Small gear for the motor of a toy quadcopter's rotor, turning at up to 33,000 rpm with 4 mN m. Take the motor's mounting face as zero and measure down along its shaft; mm.

The shaft is 1.5 across, knurled to 1.6 over the crests, and ends at 7. The pinion is pressed on from that end. A deck fills the space down to 1.2.

It drives an acetal wheel of 66 teeth, module 0.4, 20° pressure angle, profile shift −0.35, on centres 15.4 away. The wheel's teeth lie from 3.6 to 6.2 and may float a few tenths. The reduction is 6 : 1.

The mesh runs dry in moving air. Its price matters: we use 200,000 a year.

Six to one against 66 teeth means 11 teeth. A standard 11-tooth pinion would be undercut at its roots. Avoiding that takes a shift of (17 − 11) / 17 = 0.35, which is also what balances the wheel's −0.35 and keeps the centres at 15.4 mm.

The shift also leaves about 1 mm of material between tooth root and bore, enough to hold a press fit. The bore is 1.45 mm on the 1.5 mm shaft, whose knurl stands at 1.6 mm and so bites in by 0.075 mm a side, with a lead-in at the motor's end.

I mould it in PA6, which is tough at the root and a good partner for acetal without grease. At this quantity moulding is far cheaper than cutting teeth.

The face is 3.6 mm wide, so it overlaps the wheel's 2.6 mm by 0.5 mm at each side and the wheel can float. It is a plain toothed cylinder that pulls straight out of the tool, fed by a ring round the bore's pin so that it stays round.

The part in build123d (millimetres):

```python
"""Pinion. z = 0 is its end away from the motor, 6.7 below the motor's mounting face; z runs up toward the motor."""

import math
from build123d import *

DRAFT = 1.0
MOTOR_SHAFT = 1.5
MODULE = 0.4
PINION_TEETH = 11
SHIFT = 0.35
PINION_THINNING = 0.03
ADDENDUM = 0.95
DEDENDUM = 1.45
PINION_W = 3.6
GRIP = 0.05
SIDES = (-1, 1)


def lean(height, angle=DRAFT):
    return abs(height) * math.tan(math.radians(angle))


def polar(radius, angle, z=0):
    return Vector(radius, 0, z).rotate(Axis.Z, angle)


def pin(d, mouth, end, at=(0, 0), lead=0.3, draft=0.6):
    """A bore from z = mouth to z = end, d across under the lead-in at its mouth. Seats that grip have no draft."""
    way = math.copysign(1, end - mouth)
    corners = [(0, mouth), (d / 2 + lead, mouth), (d / 2, mouth + way * lead), (d / 2 - lean(end - mouth, draft), end), (0, end)]
    return Solid.revolve(Face(Wire.make_polygon([(r, 0, z) for r, z in corners])), 360, Axis.Z).moved(Location((*at, 0)))


def gear_face(teeth, shift, thinning):
    """Involute teeth at 20 degrees, the first on +x."""
    pressure, pitch_r = math.radians(20), MODULE * teeth / 2
    base, tip, root = pitch_r * math.cos(pressure), pitch_r + MODULE * (ADDENDUM + shift), pitch_r - MODULE * (DEDENDUM - shift)
    involute = lambda angle: math.tan(angle) - angle
    half = lambda r: math.degrees((MODULE * (math.pi / 2 + 2 * shift * math.tan(pressure)) - thinning) / (2 * pitch_r) + involute(pressure) - involute(math.acos(min(1, base / r))))
    radii, step, edges = [root + (tip - root) * k / 4 for k in range(5)], 360 / teeth, []
    for k in range(teeth):
        rising, falling = ([polar(r, k * step + side * half(r)) for r in radii] for side in SIDES)
        edges += [Edge.make_spline(rising), Edge.make_line(rising[-1], falling[-1]), Edge.make_spline(falling[::-1]), Edge.make_line(falling[0], polar(root, (k + 1) * step - half(root)))]
    return Face(Wire(edges))


with BuildPart() as pinion:
    extrude(gear_face(PINION_TEETH, SHIFT, PINION_THINNING), PINION_W, dir=(0, 0, 1))
    add(pin(MOTOR_SHAFT - GRIP, PINION_W, 0, lead=0.2, draft=0), mode=Mode.SUBTRACT)

result = pinion.part
```
